Design the upright on the hinge side of a framed wardrobe door. One design serves three doors per wardrobe, left- and right-hung: 18,000 a year.

- Door: 2,039 mm high, 18 mm thick, up to 12.5 kg.
- Top and bottom rails meet it at the corners; the front moulding must run round unbroken.
- It holds a 6 mm panel whose edge lies 52.5 mm from the door's edge and whose front is 9.7 mm from the door's back. On one door a mirror lies on the panel, starting 61.5 mm from the door's edge, and must lift out forwards.
- Five hinges, at mid-height and 448 and 896 mm either side. Each needs a bore 35 mm across and 12.5 mm deep, starting 6 mm from the edge, and two screws 48 mm apart, 6 mm further from the edge than the bore's centre.
- The door turns about a line 8.8 mm from its edge and 8.6 mm from its back. The next upright surface is 3 mm from the door's edge.

The hinge bores and the mirror leave a clear width to use: I make the stile 60 mm wide, which gives the mirror 1.5 mm of play. It is MDF, moulded, grooved, mitred, bored and painted.

The front stays flat for 40 mm, so nearly the whole hinge bore has 5.5 mm of material beneath it. Two small coves then step down to a lip 14 mm from the back.

The front outer edge has a 5 mm radius. A square corner would swing at 12.9 mm and strike the surface 11.8 mm from the hinge line; the rounded one swings at 10.8 mm.

A groove 6.2 mm wide and 8 mm deep takes the glued panel. The ends are cut at 45°, so the moulding turns the corner, and two 8 mm dowels square to each mitre hold it while the glue sets.

The hinge bores are symmetrical about mid-height, so the stile suits either hand.

The model, in CadQuery:

```python
"""Hinge stile."""

import math

import cadquery as cq

HEIGHT = 2200
BOARD = 16
GLIDE_H = 4
PLINTH_H = 90
CORNICE_H = 45
GAP, FRAME_W, EDGE_R, LIP_R = 3, 60, 5, 2
COVES, COVE_R = (43.5, 50), 4  # each cove's foot, from the door's edge
DOOR_T = 18
COVE_DEPTH = 2
BACK_EDGE_R = 1.5
GROOVE_Z = 3.5
GROOVE_W = 6.2
GROOVE_DEPTH = 8
MITRE_DOWELS = (22, 38)  # from the door's edge
PITCH = 32
DOWEL_D = 8
DOWEL_L = 30
DOWEL_AIR = 1
CUP_D = 35
CUP_HOLE = 12.5
CUP_K = 6
CUP_SCREWS = 48
CUP_SET = 6
CUP_FLANGE = 1.2
HINGE_LEVELS = [k * 14 * PITCH for k in range(-2, 3)]
SCREW_SIZES = {"Cup screw": (3.5, 16, 2.5)}  # diameter, length, pilot
BASE_Z, TOP_Z = GLIDE_H + PLINTH_H, HEIGHT - CORNICE_H - BOARD
FRONT_H = TOP_Z - BASE_Z
DOOR_H = FRONT_H - 2 * GAP

length = DOOR_H
cove_run = math.sqrt(COVE_R**2 - (COVE_R - COVE_DEPTH) ** 2)

# Moulded section with its groove
member = (
    cq.Workplane("YZ")
    .moveTo(0, 0)
    .lineTo(FRAME_W, 0)
    .lineTo(FRAME_W, GROOVE_Z)
    .lineTo(FRAME_W - GROOVE_DEPTH, GROOVE_Z)
    .lineTo(FRAME_W - GROOVE_DEPTH, GROOVE_Z + GROOVE_W)
    .lineTo(FRAME_W, GROOVE_Z + GROOVE_W)
    .lineTo(FRAME_W, DOOR_T - 2 * COVE_DEPTH)
    .lineTo(COVES[1], DOOR_T - 2 * COVE_DEPTH)
    .tangentArcPoint((-cove_run, COVE_DEPTH))
    .lineTo(COVES[0], DOOR_T - COVE_DEPTH)
    .tangentArcPoint((-cove_run, COVE_DEPTH))
    .lineTo(0, DOOR_T)
    .close()
    .extrude(length / 2, both=True)
)
for y, z, r in (
    (0, DOOR_T, EDGE_R),
    (0, 0, BACK_EDGE_R),
    (FRAME_W, DOOR_T - 2 * COVE_DEPTH, LIP_R),
):
    member = member.edges(cq.selectors.NearestToPointSelector((0, y, z))).fillet(r)

# Mitred ends
outline = (
    cq.Workplane("XY")
    .polyline([
        (-length / 2, 0),
        (length / 2, 0),
        (length / 2 - FRAME_W, FRAME_W),
        (-length / 2 + FRAME_W, FRAME_W),
    ])
    .close()
    .extrude(DOOR_T)
)
member = member.intersect(outline)

# Dowel holes, square to the mitres
for s in (-1, 1):
    for y in MITRE_DOWELS:
        seat = cq.Plane(
            origin=(s * (length / 2 - y), y, DOOR_T / 2), xDir=(0, 0, 1), normal=(s, 1, 0)
        )
        member = member.cut(
            cq.Workplane(seat).circle(DOWEL_D / 2).extrude(-(DOWEL_L / 2 + DOWEL_AIR))
        )

# Hinge cups and their screws' pilot holes, from the back
cup_y = CUP_K + CUP_D / 2
cups = (
    cq.Workplane("XY")
    .pushPoints([(x, cup_y) for x in HINGE_LEVELS])
    .circle(CUP_D / 2)
    .extrude(CUP_HOLE)
)
_, screw_length, pilot = SCREW_SIZES["Cup screw"]
pilots = (
    cq.Workplane("XY", origin=(0, 0, -(CUP_FLANGE + 1.4)))
    .pushPoints([(x + s * CUP_SCREWS / 2, cup_y + CUP_SET) for x in HINGE_LEVELS for s in (-1, 1)])
    .circle(pilot / 2)
    .extrude(screw_length)
)

result = member.cut(cups).cut(pilots)
```
